Four contact arms of a 400 V breaker must open and close together. This part carries them and insulates them from each other. Positions are from its axis, with the contacts just touching; Y points toward the contacts, Z to the front.

- Poles at X -25, 0, 25 and 50. Three partitions midway between them have seats for 10 mm journals.
- Each arm is 5 mm thick and turns on a 3 mm pin, 12 mm long, at (3.5, -9). It must be free to swing back 19°.
- A coil spring, 5 mm outside and 11.5 mm long as fitted, stands on each arm at Y 10.5, Z -5.2 and pushes with up to 80 N, when the arm is thrown right back.
- At X 0, two links 9.6 mm apart drive it by a 3 mm pin at (16.4, 4.4), with about 70 N.
- It stands open at 28.6°. Posts at X ±16, Y -12.4, with their tops at Z -6.0, must stop it 1° further.
- It presses a switch plunger in an outer pole when open. The plunger's tip is then at Y 12.1, Z 16.8, in the middle of the pole.
- Arcs burn close by. 40,000 a year.

One piece that holds four live arms near an arc has to insulate and keep its shape hot, so it is pressed in glass polyester. The mould parts through the axis, but steps up 4.5 mm under the carriers' noses and 1.4 mm under the tips of the heels, which overhang. The pin holes are drilled and reamed afterwards, in line from the ends.

Each pole gets a carrier with a slot 5.6 mm wide at its mouth for the 5 mm arm. The slot's roof does three jobs: it stops the arm's heel, seats the spring and catches the arm's back after 19°. Round the arm's pin the carrier is 12.2 mm wide, enough to cover the 12 mm pin. Above, it narrows to 9.3 mm to pass between the links.

Two heels, 3.2 mm wide at X ±17, land on the posts as the breaker opens. They also stand just outside two partitions, which keeps the bar from sliding endways. Each carrier's nose has a rounded crest of radius 3 mm, and the one in the outer pole works the switch plunger.

CAD program (build123d, mm):

```python
"""Crossbar."""

import math
from build123d import *

def turned(point, angle, about=(0, 0)):
    """A point of a lever, given from its pivot, once the lever has turned by angle and its pivot lies at about."""
    c, s = math.cos(math.radians(angle)), math.sin(math.radians(angle))
    return (about[0] + c * point[0] - s * point[1], about[1] + s * point[0] + c * point[1])


def swung(point, angle, about):
    """Where a point gets to by turning about another."""
    return turned((point[0] - about[0], point[1] - about[1]), angle, about)


def heading(a, b):
    return math.degrees(math.atan2(b[1] - a[1], b[0] - a[0]))


DRAFT = 0.6
POLE_PITCH = 25
POLES = [POLE_PITCH * k for k in (-1, 0, 1, 2)]
CASE_W = 4 * POLE_PITCH
CASE_X = POLE_PITCH / 2
FLOOR = 3
CHAMBERS = [(x, 0) for x in POLES]
BAR_T = 2.5
BAR_BEND = 2
LOOP_TOP = FLOOR + 2 * BAR_T + 2 * BAR_BEND
TIP_Y = 28
TIP_T = 1.5
CROSSBAR_AT, JOURNAL_D, CARRIER_W, CLEVIS_W, OPENING = (-8, 19), 10, 9.3, 12.4, 28.6  # a carrier's width between the links, and round the arm's pin
CARRIER_NOSE, CARRIER_CREST, CARRIER_ROUND = [(18.5, 0), (20.3, 4.5)], (17.2, 6.3), 3  # the crest is the centre of the round that works the auxiliary switch
ARM_T = 5
ARM_PIN = (3.5, -9)
LINK_PIN = (16.4, 4.4)
MOVING_TIP_AT = (TIP_Y - CROSSBAR_AT[0], LOOP_TOP + TIP_T - CROSSBAR_AT[1])
ARM_HEEL = (-4.2, -5)
ARM_HEAD = 6
ARM_BACK = [(13.3, -4.3), (22.5, -3), (28, MOVING_TIP_AT[1] + TIP_T + ARM_HEAD)]
ARM_SWING = 19  # the wipe takes 3.7 degrees; the rest lets a fault current throw the tips 8.5 apart before the links have moved
CONTACT_SPRING_AT, CONTACT_SPRING = (10.5, -5.2), dict(wire=1, outer=5, coils=6, fitted=11.5, free=12.5)
HEEL_X, HEEL_W, HEEL_L = 17, 3.2, 12
HEEL_TOE = turned((-3, 0), -OPENING, (-HEEL_L, 0))
PIN_HOLE = 3.1
CUT = Mode.SUBTRACT


def oblong(w, h, at=(0, 0), r=0):
    with BuildSketch() as sketch:
        with Locations(at):
            RectangleRounded(w, h, r) if r else Rectangle(w, h)
    return sketch.sketch


def discs(d, *places):
    with BuildSketch() as sketch:
        with Locations(*(places or [(0, 0)])):
            Circle(d / 2)
    return sketch.sketch


def repeated(shape, places):
    with BuildSketch() as sketch:
        with Locations(*places):
            add(shape)
    return sketch.sketch


def outline(points, r=0):
    """A polygon with corners of radius r; a third number gives a corner a radius of its own."""
    if sum(a[0] * b[1] - a[1] * b[0] for a, b in zip(points, [*points[1:], points[0]])) < 0:
        points = points[::-1]
    with BuildSketch() as sketch:
        Polygon(*[p[:2] for p in points], align=None)
        for p in points:
            if radius := p[2] if len(p) > 2 else r:
                fillet(sketch.vertices().sort_by_distance((p[0], p[1], 0))[0], radius)
    return sketch.sketch


def pad(sketch, start, end, draft=0, mode=Mode.ADD, plane=Plane.XY):
    """Extrudes a sketch from one height over the plane to another; with draft it narrows on the way."""
    foot = Plane(plane.offset(start).origin, z_dir=plane.z_dir * (end - start))
    solids = extrude(plane.offset(start) * sketch, abs(end - start), dir=foot.z_dir, mode=Mode.PRIVATE).solids()
    if draft:
        solids = [solid.draft(solid.faces().sort_by(Axis(foot.origin, foot.z_dir))[1:-1], foot, draft) for solid in solids]
    add(solids, mode=mode)


def across(sketch, width, x=0, mode=Mode.ADD):
    """Extrudes a side view, drawn as (Y, Z), over a width about x."""
    extrude(Plane.YZ.offset(x - width / 2) * sketch, width, dir=(1, 0, 0), mode=mode)


def crossbar_moulding():
    """About its axis, as it stands when the tips just touch."""
    with BuildPart() as crossbar:
        for x in POLES:  # a carrier at each pole
            pad(oblong(CARRIER_W, 60, (x, 0)), 0, 10, DRAFT)
            pad(oblong(CLEVIS_W, 60, (x, 0)), 0, -15, DRAFT)
        top = CARRIER_CREST[1] + CARRIER_ROUND
        carrier = [(-5.4, 0), (-5.3, -4, 2), (1.9, -12.7, 3), (7, -12.7, 3), *CARRIER_NOSE, (CARRIER_CREST[0] + CARRIER_ROUND, top, CARRIER_ROUND), (16.5, top), (7, top - 1.6, 3), (-5.3, 4, 2)]
        across(outline(carrier), CASE_W, CASE_X, Mode.INTERSECT)
        across(discs(JOURNAL_D), 3 * POLE_PITCH, CASE_X)
        for side in (-1, 1):  # heels stop it open, and keep it from sliding endways
            pad(oblong(HEEL_W, -HEEL_TOE[0], (side * HEEL_X, HEEL_TOE[0] / 2)), 0, 4, DRAFT)
            across(outline([(-HEEL_L, 0), HEEL_TOE, (HEEL_TOE[0], 0)]), HEEL_W, side * HEEL_X, CUT)
        lip, neck, crown = (swung(at, ARM_SWING, ARM_PIN) for at in ARM_BACK)  # the arm's back, thrown open
        y, half, seat = CONTACT_SPRING_AT[0], CONTACT_SPRING["outer"] / 2 + 0.2, CONTACT_SPRING_AT[1] + CONTACT_SPRING["fitted"]
        roof = [(-10, ARM_HEEL[1]), (1.5, ARM_HEEL[1]), (y - half - 2.3, -2.5), (y - half, seat), (y + half, seat), turned((2.5, 0), heading(lip, neck), lip), neck, crown]
        with BuildPart(mode=CUT):  # each slot's roof stops the arm's heel, seats its spring and catches its back
            pad(repeated(oblong(ARM_T + 0.6, 60), CHAMBERS), -14, top, DRAFT)
            across(outline([*roof, (crown[0], -14), (-10, -14)]), CASE_W, CASE_X, Mode.INTERSECT)
    return crossbar.part


with BuildPart() as crossbar:
    add(crossbar_moulding())
    across(discs(PIN_HOLE, ARM_PIN), CASE_W, CASE_X, CUT)
    across(discs(PIN_HOLE, LINK_PIN), POLE_PITCH + CARRIER_W + 1, -POLE_PITCH / 2, CUT)

result = crossbar.part
```
